The metal case of a power supply needs insulation between its earthed sheet and the mains circuits above it. Datum: x from the case's rear end, y from the centre line, z from the underside.

Inside, the floor is at z = 1, the walls at y = ±41.5 and the front flange at x = 189; the bends have 1 mm inside radius. Five pillars 4.2 mm across stand at (11, ±34), (82.5, 34) and (181, ±34). The floor has a notch from the rear end to x = 16, 5 wide at y = 20, which must stay open.

Screw heads under the board come down to z = 2.6. Both walls must be covered from x = 105 to 163, up to z = 34.6. The lid's flanges hang inside the walls down to z = 35.5, and to z = 29 from x = 170 to 180. It must not feed a fire. 20,000 a year.

Only 1.6 mm is free between the floor and the lowest screw heads. A film of flame-retardant polycarbonate, 0.5 mm thick, leaves 1.1 mm of that as air. It has an adhesive back, is cut flat on a steel-rule die and is folded up at both sides, so floor and walls are one piece with no seam beside the mains parts.

The flaps run from x = 100 to 168 and up to z = 35. This covers the stretch asked for with 5 mm to spare at each end. It also stays 0.5 mm under the lid's flanges and 2 mm short of the deeper one at x = 170. The folds are 1 mm in outside radius and lie in the case's own bends.

Holes of 5 mm clear the pillars by 0.4 mm all round. The rear edge is notched like the floor.

The part in CadQuery (millimetres):

```python
"""Liner."""

import math

import cadquery as cq

W = 85
T, R = 1, 1  # sheet, inner bend radius
BEND = R + T
SIDE = W / 2
CORNER = 1
STANDOFFS = [(11, -34), (11, 34), (82.5, 34), (181, -34), (181, 34)]
KEY, KEY_Y = (16, 5), 20  # notch in the floor for the cage's key tab, which stops a module that is upside down
LINER, LINER_X, LINER_HOLE = 0.5, (1, 187), 5
LINER_WALL_X, LINER_WALL_Z = (100, 168), 35  # folded up beside the mains parts


def key_notch(edge):
    far, near = KEY_Y + KEY[1] / 2, KEY_Y - KEY[1] / 2
    return [(edge, far), (KEY[0], far), (KEY[0], near), (edge, near)]


(x0, x1), (w0, w1), inner, side = LINER_X, LINER_WALL_X, SIDE - BEND, SIDE - T

floor = (
    cq.Workplane("XY", origin=(0, 0, T))
    .polyline([(x0, -inner), (x1, -inner), (x1, inner), (x0, inner), *key_notch(x0)])
    .close()
    .extrude(LINER)
    .edges("|Z")
    .fillet(CORNER)
    .faces(">Z")
    .workplane(origin=(0, 0, 0))
    .pushPoints(STANDOFFS)
    .hole(LINER_HOLE)
)

# wall and its bend, drawn in y and z
c = math.sqrt(0.5)
wall = (
    cq.Workplane("YZ", origin=(w0, 0, 0))
    .moveTo(inner, T)
    .threePointArc((inner + R * c, BEND - R * c), (side, BEND))
    .lineTo(side, LINER_WALL_Z)
    .lineTo(side - LINER, LINER_WALL_Z)
    .lineTo(side - LINER, BEND)
    .threePointArc((inner + (R - LINER) * c, BEND - (R - LINER) * c), (inner, T + LINER))
    .close()
    .extrude(w1 - w0)
    .edges("|Y and >Z")
    .fillet(2)
)

result = floor.union(wall).union(wall.mirror("XZ"))
```
